- Fills the gap between a tractor's seat deck and the top of the fender beside it, on both sides of the driver.
- Datum: x back from the steering axis, y from the centre line, z from the ground.
- Deck: top face at z 770, x 300 to 1,050, flat out to y 253.
- Seat: its armrest posts reach y 248.
- Fender: inner edge at y 264. Seen from the side, its inside runs through (402, 770), (460, 882), (612, 990), (1,018, 990) and (1,052, 882).
- Tyre: turns under the fender, with a radius of 285 about x 660, z 285, from y 317 outward.
- A ledge under the fender's edge is fixed to this wall: 4 mm thick, top at z 990, x 630 to 998.
- A driver leaning on the fender puts 500 N on the ledge.
- Rain and dust; 200 a year.

Only 16 mm lie between seat and fender. A flat 3 mm plate at y 250 leaves 2 mm to the seat and 11 mm to the fender's edge, where a flange toward the seat would rub.

The plate stands on the deck and is welded there along 626 mm, so 500 N from the ledge hardly loads it. S235 is enough.

Its outline stays within the fender's, 2 mm below its top and further in at the rear. The top ends at z 988, halfway up the ledge's edge, and the two are welded. The corners along the fender are rounded, by 20 mm at the rear and 8 mm elsewhere. The plate has no opening: no lead or hose needs one, and through one of 120 × 60 mm low at the rear a hand would fit, with the turning tyre less than 300 mm away.

As it has no bend, the same laser-cut plate serves both sides.

CAD program (FreeCAD, mm):

```python
"""Console wall. Closes the fender toward the seat.
x and z are the brief's; the plate is drawn about y 0, and its middle goes to y 251.5 on each side."""

import math
import FreeCAD as App
import Part
from FreeCAD import Vector

PANEL = 3
SEAT_DECK = 770
FENDER_CREASE = 882
FENDER_TOP = 990
FENDER_FRONT = (298, 460, 612)  # x at hem, crease and top
FENDER_REAR = (955, 1066, 1052, 1018)


def rounded(points, y):
    """Lines through (x, z) points, with an arc at each point that has a radius as its third number."""
    corners, edges, ends = [Vector(p[0], y, p[1]) for p in points], [], []
    for k, (here, point) in enumerate(zip(corners, points)):
        if len(point) < 3:
            ends.append((here, here))
            continue
        back = (corners[k - 1] - here).normalize()
        on = (corners[(k + 1) % len(corners)] - here).normalize()
        half, r = back.getAngle(on) / 2, point[2]
        start = here + back * (r / math.tan(half))
        end = here + on * (r / math.tan(half))
        middle = here + (back + on).normalize() * (r / math.sin(half) - r)
        ends.append((start, end))
        edges.append(Part.Arc(start, middle, end).toShape())
    for a, b in zip(ends, ends[1:] + ends[:1]):
        edges.append(Part.LineSegment(a[1], b[0]).toShape())
    return Part.Wire(Part.sortEdges(edges)[0])


outline = rounded([(FENDER_FRONT[1] - 48, SEAT_DECK), (FENDER_REAR[3] + 20, SEAT_DECK), (FENDER_REAR[3] + 20, FENDER_CREASE, 20), (FENDER_REAR[3] - 6, FENDER_TOP - 2, 8),
                   (FENDER_FRONT[2] + 4, FENDER_TOP - 2, 8), (FENDER_FRONT[1] + 4, FENDER_CREASE - 2, 8)], -PANEL / 2)
wall = Part.Face(outline).extrude(Vector(0, PANEL, 0))

result = wall
Part.show(result)
```
